Each motor needs a surface for its type and wiring data, on the top of its painted steel body. The text is settled later, so design the blank only.

The place is a flat, 95 mm long along the motor's axis. Two shallow weld grooves run lengthwise, and the clear strip between them is 30 mm wide; stay off the grooves, where an edge would lift. Centre the blank on this strip.

The body can reach about 110 °C. It stands in a workshop, and people wipe it with oily rags. It carries no load. The blank must lie flat, because motors are often mounted close to a machine wall. One goes on every motor, 30,000 a year.

Heat and oil rule out paper. Polyester film stands both, takes print and is thin enough to lie flat: the blank is 0.1 mm thick. It is self-adhesive, so the painted body needs no holes or rivets.

The size is 40 × 12 mm, with the long side along the motor. Centred on the 30 mm strip, it leaves 9 mm to the groove on each side, so a label stuck on a little askew still lies wholly on flat steel.

The corners have a 1 mm radius, because a sharp corner is the first place that a rag lifts. The outline is cut on a steel-rule die, which makes the round corners at no extra cost.

CAD program (build123d, mm):

```python
"""Label."""

from build123d import *

LABEL_L, LABEL_W, LABEL_T, LABEL_R = 40, 12, 0.1, 1

with BuildPart() as label:
    with BuildSketch():
        RectangleRounded(LABEL_L, LABEL_W, LABEL_R)
    extrude(amount=LABEL_T)

result = label.part
```
